- A micro servo needs this compound gear between its motor and the second reduction; 500,000 a year.
- Datum: its own underside on the pin's axis, z up, mm.
- Turns on a fixed, ground Ø1 pin and stands on a Ø2.8 pad; the deck around the pad is at z −0.2.
- Driven by an 11-tooth pinion, module 0.175, shift 0.55, 5.7 away, covering z −0.25 to 1.85. Reduction 55:11, dry backlash 0.045.
- Drives a 52-tooth wheel, module 0.18, z 1.0 to 1.9, 5.8 away on the other side. Reduction 52:12, for a pinion shift of 0.35.
- Another gear stands on its top at z 2.15.
- Room: side walls 5.1 from the axis; a Ø1 shaft passes 5.8 away, in a pad that rises from the deck to z 1.0 and is cut back to 4.95 from the axis.
- At stall 5 mN m; free speed 4,000 rpm.
- Greased, in air from dry to damp.

Both sets of teeth are fine, and nylon fills them well, so wheel and pinion are one nylon moulding. At stall the 12-tooth pinion carries 5 mN m / 1.09 mm = 4.6 N. I estimate 32 MPa at its roots, against 45 for damp nylon, still to be tested.

Nylon swells up to 0.8% in damp air, nearly 0.08 mm across this wheel. I hold the tip to 9.6 mm so that it stays off the mating roots, and the given backlash takes up the rest.

The wheel's face is 0.7 mm. The pinion, 2.58 mm over its tips, rises to z 2.15, where its end carries the next gear. The bore is 1.03 mm, giving 0.03 mm of play, with 0.40 mm of rim under the pinion's teeth.

Three gates feed the wheel evenly from below. Each lies in a well 0.3 mm deep, so with the 0.2 mm gap beneath, a torn gate has 0.5 mm before it touches the deck.

The model, in CadQuery:

```python
"""First gear."""

import math
import cadquery as cq

HIGH_SEAM = 14.6
SHAFT_GAP = 5.8
MOTOR_GAP = 5.7
PRESSURE_ANGLE = 20
STAGES = [
    (0.175, MOTOR_GAP, 0.045, 11, 0.55, 2.42, 55, 9.1, 9.6, 0.7),  # motor to first gear, dry as moulded, with room for nylon to swell
    (0.18, SHAFT_GAP, 0.02, 12, 0.35, 2.58, 52, 9.14, 9.68, 0.9),  # first to second gear
    (0.25, SHAFT_GAP, 0.025, 10, 0.45, 3.12, 36, 8.66, 9.4, 1.8),  # second to third gear
    (0.3, SHAFT_GAP, 0.03, 10, 0.3, 3.74, 28, 8.05, 9.03, 3.4),  # third gear to output
]
MODULE, CENTRES, BACKLASH, PINION_TEETH, SHIFT, PINION_D, WHEEL_TEETH, FORM_D, WHEEL_D, FACE = zip(*STAGES)
WHEEL_GAP = (0.2, 0.3, 0.25, 0.25)
WHEEL_Z = [HIGH_SEAM + sum(WHEEL_GAP[:k + 1]) + sum(FACE[:k]) for k in range(4)]
TEETH_TOP = [WHEEL_Z[2], WHEEL_Z[3], WHEEL_Z[3] + FACE[3]]
SHAFT_D, LEAD_IN = 1, 0.15
RUN = 0.03
GEAR_BORE = SHAFT_D + RUN
GATES, GATE_R, GATE_WELL_D, GATE_MOUTH_D = 3, 2.2, 1.1, 1.4  # wells that sink the gate marks under each wheel
GATE_WELL = (0.3, 0.35, 0.4, 0.4)  # their depth in each wheel: a torn gate clears what lies beneath it


def polar(radius, degrees):
    return radius * math.cos(math.radians(degrees)), radius * math.sin(math.radians(degrees))


def involute(angle):
    return math.tan(angle) - angle


def base_radius(stage, teeth):
    return MODULE[stage] * teeth / 2 * math.cos(math.radians(PRESSURE_ANGLE))


def gear_outline(stage, teeth, shift, form_r, tip_r):
    """Involute flanks from the form circle to the tip, joined by tangent arcs; the first tooth points along +x."""
    pressure, base_r, step = math.radians(PRESSURE_ANGLE), base_radius(stage, teeth), 2 * math.pi / teeth
    half_tooth = (math.pi / 2 + 2 * shift * math.tan(pressure) - BACKLASH[stage] / 2 / MODULE[stage]) / teeth + involute(pressure)
    foot, tip = (math.acos(base_r / radius) for radius in (form_r, tip_r))
    flank = [(base_r / math.cos(a), half_tooth - involute(a)) for a in (foot + (tip - foot) * k / 7 for k in range(8))]
    centre = foot + step / 2 - flank[0][1]
    root_r = base_r * (1 / math.cos(centre) - math.tan(centre) + math.tan(foot))

    def point(radius, angle):
        return polar(radius, math.degrees(angle))

    outline = cq.Workplane("XY")
    for middle in (k * step for k in range(teeth)):
        rising = [point(r, middle - half) for r, half in flank]
        falling = [point(r, middle + half) for r, half in reversed(flank)]
        outline = (
            outline.spline(rising)
            .threePointArc(point(tip_r, middle), falling[0])
            .spline(falling)
            .threePointArc(point(root_r, middle + step / 2), point(form_r, middle + step - flank[0][1]))
        )
    return outline.close()


def pinion_outline(stage):
    """A pinion's flanks reach down to its base circle."""
    teeth = PINION_TEETH[stage]
    return gear_outline(stage, teeth, SHIFT[stage], base_radius(stage, teeth), PINION_D[stage] / 2)


def wheel_outline(stage):
    """The wheel's shift makes up the centre distance."""
    teeth, pressure = PINION_TEETH[stage] + WHEEL_TEETH[stage], math.radians(PRESSURE_ANGLE)
    working = math.acos(base_radius(stage, teeth) / CENTRES[stage])
    both = teeth * (involute(working) - involute(pressure)) / (2 * math.tan(pressure))
    return gear_outline(stage, WHEEL_TEETH[stage], both - SHIFT[stage], FORM_D[stage] / 2, WHEEL_D[stage] / 2)


def gate_wells(stage):
    well = cq.Solid.makeCone(GATE_MOUTH_D / 2, GATE_WELL_D / 2, GATE_WELL[stage])
    return cq.Workplane("XY").polarArray(GATE_R, 0, 360, GATES).eachpoint(lambda loc: well.moved(loc))


stage = 0

height = TEETH_TOP[stage] - WHEEL_Z[stage]
bore = (
    cq.Workplane("XZ")
    .polyline([
        (0, 0),
        (GEAR_BORE / 2 + LEAD_IN / 2, 0),
        (GEAR_BORE / 2, LEAD_IN),
        (GEAR_BORE / 2, height),
        (0, height),
    ])
    .close()
    .revolve(360, (0, 0), (0, 1))
)

result = (
    wheel_outline(stage).extrude(FACE[stage])
    .union(pinion_outline(stage + 1).extrude(height))
    .cut(bore)
    .cut(gate_wells(stage))
)
```
